Drinks run down the outside of a litter robot's liner. This part catches them, above live electronics, and is taken out for rinsing.

Measured from the flat shelf it stands on:
- Shelf: two 42 mm holes, 116 mm before and behind the centre, with 14 mm of free depth below the shelf's 4 mm plate. Four screw heads, 7 mm across and 4 high, stand at radius 154.
- Liner: round, radius 150 at the bottom with a 15 mm corner, and 169 at its widest, higher up. It must be centred.
- It leaves upward through a ring of radius 180, lifted by a separate handle that is glued to the middle of its floor. The handle covers 148 mm from side to side by 20, and the liner's floor is recessed over it.
- Put in turned to the side, it must raise the liner by more than 10 mm, so that the lid above can't shut.
- Load: 115 N from the full liner.
- Annual need: 200.

Nothing may leak downward, so the tray has no hole at all: one sheet of 3 mm ABS, vacuum formed upside down over a buck and trimmed at the rim. At 200 a year the buck is the only tool. The program draws 3 mm all over, but the tray has about 1.3 times the area of its mouth, so the formed wall averages 2.3 and is thinnest on the flare and the sumps' sides. The buck shapes the inside, so the liner's seat stays as drawn, and the thinner wall only adds room outside.

The floor has a radius of 146 and lies between the screw heads. From there the wall flares to 177 at 35 high, rising over the heads and guiding the liner to the middle. The rim goes on to 50 high with 5° of draft. Its outside is then 178.3, inside the 180 ring, and its mouth is 175.3, so drips from the liner's 169 belt fall 6 within it.

Two sumps, 34 across at the mouth, drop 15 into the shelf's holes and fix the direction. Set down turned, the tray stands on them, 15 too high, and the lid can't shut. Their sides lean about 15°, which lets them leave the buck. The shelf carries the liner's weight, so the wall needn't.

CAD program (CadQuery, mm):

```python
"""Drip tray."""

import math
import cadquery as cq

TRAY_WALL, TRAY_H, TRAY_DRAFT = 3, 50, 5
TRAY_R, TRAY_FLARE = (146, 177), 35  # its floor lies between the heads of the shelf's screws, its flare centres the liner, and its mouth stands 6 beyond the liner's belt
FINGER_Y, FINGER_D = 116, 42
SUMP_R, SUMP_DEEP, SUMP_ROUND = (13, 17), 15, 7
FINGERS_AT = [(0, -FINGER_Y), (0, FINGER_Y)]


def tray_body(inset, height):
    """The tray's outer shape, or with its wall as inset the room in it: a floor with two sumps, a flare and a drafted rim."""
    flare, draft = math.atan2(TRAY_R[1] - TRAY_R[0], TRAY_FLARE), math.radians(TRAY_DRAFT)
    foot = TRAY_R[0] - inset * math.tan(math.pi / 4 - flare / 2)
    corner = inset / math.cos((flare - draft) / 2)
    r = TRAY_R[1] - corner * math.cos((flare + draft) / 2)
    z = TRAY_FLARE + corner * math.sin((flare + draft) / 2)
    dish = (
        cq.Workplane("XZ")
        .polyline([(0, inset), (foot, inset), (r, z), (r + math.tan(draft) * (height - z), height), (0, height)])
        .close()
        .revolve(360, (0, 0), (0, 1))
        .edges("%CIRCLE and (not >Z)")
        .fillet(8 - inset)
    )
    shift, rim = inset * math.tan(math.atan2(SUMP_DEEP, SUMP_R[1] - SUMP_R[0]) / 2), FINGER_D / 2
    sump = cq.Solid.makeCone(SUMP_R[0] - shift, SUMP_R[1] - shift, SUMP_DEEP, pnt=cq.Vector(0, 0, inset - SUMP_DEEP))
    sumps = cq.Workplane("XY").pushPoints(FINGERS_AT).eachpoint(lambda loc: sump.moved(loc))
    return (
        dish.union(sumps)
        .faces("<Z")
        .edges()
        .fillet(SUMP_ROUND - inset)
        .edges("%CIRCLE")
        .filter(lambda e: abs(e.Center().z - inset) < 0.01 and e.radius() < rim)
        .fillet(SUMP_ROUND - TRAY_WALL + inset)
    )


outer, room = tray_body(0, TRAY_H), tray_body(TRAY_WALL, TRAY_H + 1)

result = outer.cut(room)
```
